Four rubber fingers need a common holder at the bottom of a food gripper. Datum: the holder's underside on the axis, z up. The fingers stand at 90° steps.

- Finger root: 42 wide, 5 high, 7.5 thick outward from an inner face 22.5 from the axis. Its outer face has a bead 1 proud at the top, 1.5 high, sloping away below at 45°. Squeeze the root by 0.6; it then pushes outward with about 30 N.
- Finger flange: 44.6 wide, 2.5 thick, from the same inner face.
- A 45 mm square clamp fills the middle up to z = 5. Its 7.7 mm pilot rises 2 further.
- M3 studs at (±8.5, ±8.5) pull the clamp up through steel sleeves, 4 outside and 3 long, standing on it.
- Air tubes, 2.5 mm, come down 27.5 from the axis.

The holder must pass a 75 mm square opening. It is washed often. Ten a year.

Pockets with undercut grooves on four sides are awkward to mill, and ten a year do not pay for a mould, so the base is printed in ABS. It is printed on its top face, with the pockets opening upward, and solid, so that it has no hollows to fill with wash water. Fine gaps still remain between the printed strands, and water creeps into them. After printing, the base must therefore be smoothed in acetone vapour, which closes its skin.

The roof is 3 mm thick, exactly the sleeves' length. The studs therefore load the steel and not the plastic. With 5 mm pockets the whole base is 8 mm high.

Each pocket is 6.9 mm deep outward, which squeezes the 7.5 mm root by 0.6. A groove takes the bead. Outside it 2.1 mm of wall remains, in a base 65 mm across. There, 30 N at half the root's height gives about 75 N mm, or 2.4 MPa over the pocket's width.

The corners between the fingers are left out, so the base is a cross. Lead-ins of 0.4 mm help the roots in. The tube holes are 3.1 mm wide.

The model, in FreeCAD:

```python
"""Finger base."""

import FreeCAD as App
import Part
from FreeCAD import Vector

LEAD_IN = 0.4
FINGER_SPAN = 45
COVER_T, SKIN_T, FINGER_T = 1.5, 1, 8.5
LIP_T = 7.5
ROOT_L, ROOT_W, ROOT_T = 5, 42, LIP_T
BEAD_H = 1.5
PORT_HEIGHT = 5
PORT_R = FINGER_SPAN / 2 + PORT_HEIGHT
BASE_W, BASE_T, BASE_HOLE = 65, 8, 8
ROOT_SQUEEZE = 0.6
PRINT_PLAY = 0.3
SLEEVE_D = 4
POST_PITCH = 17
TUBE_D = 2.5
Z = Vector(0, 0, 1)


def four(x, y):
    return [(x, -y), (x, y), (-x, y), (-x, -y)]


POSTS = four(POST_PITCH / 2, POST_PITCH / 2)


def root_side(inner, squeeze=0):
    """Side view of the root, with the bead on its outer face"""
    neck, crest, shoulder = ROOT_T - squeeze, FINGER_T - squeeze, ROOT_L - BEAD_H
    points = [(-inner, 0), (-inner, ROOT_L), (-crest, ROOT_L), (-crest, shoulder), (-neck, shoulder - crest + neck), (-neck, 0), (-inner, 0)]
    return Part.Face(Part.makePolygon([Vector(0, y, z) for y, z in points]))


def cross(width, length, height):
    """Two centred plates, one along x and one along y"""
    along_x = Part.makeBox(length, width, height, Vector(-length / 2, -width / 2, 0))
    along_y = Part.makeBox(width, length, height, Vector(-width / 2, -length / 2, 0))
    return along_x.fuse(along_y).removeSplitter()


def hole(radius, x=0, y=0):
    return Part.makeCylinder(radius, BASE_T + 2, Vector(x, y, -1))


side = root_side(0, ROOT_SQUEEZE).translated(Vector(-ROOT_W / 2, -FINGER_SPAN / 2, 0))
pocket = side.extrude(Vector(ROOT_W, 0, 0))

base = cross(FINGER_SPAN, BASE_W, BASE_T)
# room for the clamp and the flanges, open to the notches where these meet
base = base.cut(cross(FINGER_SPAN, FINGER_SPAN + 2 * (COVER_T + SKIN_T), ROOT_L))
# pockets for the roots, each with a groove for the bead
for turn in (0, 90, 180, 270):
    base = base.cut(pocket.rotated(Vector(0, 0, 0), Z, turn))
base = base.removeSplitter()
base = base.makeChamfer(LEAD_IN, [e for e in base.Edges if abs(e.CenterOfMass.z) < 1e-4 and abs(e.Length - ROOT_W) < 1e-4])

holes = [hole(BASE_HOLE / 2)]
holes += [hole((SLEEVE_D + PRINT_PLAY) / 2, x, y) for x, y in POSTS]
holes += [hole((TUBE_D + 2 * PRINT_PLAY) / 2, x, y) for x, y in [(PORT_R, 0), (0, PORT_R), (-PORT_R, 0), (0, -PORT_R)]]
base = base.cut(holes)

result = base
Part.show(result)
```
